- Job: carries the two rear castors of a 415 kg driverless floor scrubber and anchors two squeegee springs.
- Datum: x from the centre line, y rearward from the rear face of a cross member. The plate's underside is 140 mm above the floor.
- Steel chassis: cross member along y = 0; side rails with inner faces at x = ±222, reaching back to y = 125.
- Castors at (±146, 115): flange underneath, M8 screws on 80 x 60 mm (x by y), and a 54 mm tube that rises past the plate. Wheel trail 35 mm.
- Spring studs, M10, at (±62, 80), pulling up to 150 N.
- Keep clear: squeegee links within x = ±36 behind y = 70; springs at x = 40 to 80 behind y = 95; the swinging squeegee outside a line from (222, 130) to (204, 160), both sides.
- Load: 675 N per castor at full spring travel.
- Wet floor, detergent; 300 a year.

The plate has to bring two castor loads into the rails while leaving the middle open for moving links. I cut it by laser from 8 mm S235, weld it along the cross member and both rails, and powder-coat it with the chassis.

The worst load comes when a castor trails inward, 111 mm from its rail: 675 N x 0.111 m = 75 N m. If the 125 mm of rail edge took all of it, the stress would be 56 MPa, well below the steel's 235.

Castor and stud holes are tapped in the plate, so no nuts are needed above it. The tube holes are 55 mm, which leaves 1 mm.

The rear edge is stepped. It stops at y = 67 between the links and at y = 91 behind the studs, where the springs rise. Only round the castors does it run on to y = 159. The outer corners are cut off for the swung squeegee.

The part in CadQuery (millimetres):

```python
"""Castor plate. Cut back round the squeegee's links and springs, and at its corners for the swung bar.
The cross member's rear face lies at y = 175 here, and the plate's underside at z = 0."""

import cadquery as cq

PLATE = 8
RAIL_X = 222
REAR_CROSS_Y = 167
CASTOR_X = 146
CASTOR_Y = 290
CASTOR_HOLES = (80, 60)
CASTOR_TUBE = 54
ARM_Y = 200
FRAME_STUD = (62, 255)
SIDES = (-1, 1)


def whole(half):
    """A symmetric outline from its right half."""
    return [*half, *((-x, v) for x, v in reversed(half) if x)]


def paired(*points):
    return [(s * x, *rest) for x, *rest in points for s in SIDES]


def corners(size, centre=(0, 0)):
    return [(centre[0] + i * size[0] / 2, centre[1] + j * size[1] / 2) for i, j in ((-1, -1), (1, -1), (1, 1), (-1, 1))]


CASTOR_SCREWS = [p for centre in paired((CASTOR_X, CASTOR_Y)) for p in corners(CASTOR_HOLES, centre)]

back, behind_stud = CASTOR_Y + 44, FRAME_STUD[1] + 11
outline = whole([(RAIL_X, REAR_CROSS_Y + PLATE), (RAIL_X, CASTOR_Y + 10), (CASTOR_X + 54, back), (CASTOR_X - 52, back), (CASTOR_X - 62, behind_stud),
                 (38, behind_stud), (38, ARM_Y + 42)])

result = (
    cq.Workplane("XY")
    .polyline(outline).close()
    .extrude(PLATE)
    .edges("|Z").fillet(3)
    .faces(">Z").workplane(origin=(0, 0, PLATE))
    .pushPoints(CASTOR_SCREWS).hole(8)
    .pushPoints(paired((CASTOR_X, CASTOR_Y))).hole(CASTOR_TUBE + 1)
    .pushPoints(paired(FRAME_STUD)).hole(10)
)
```
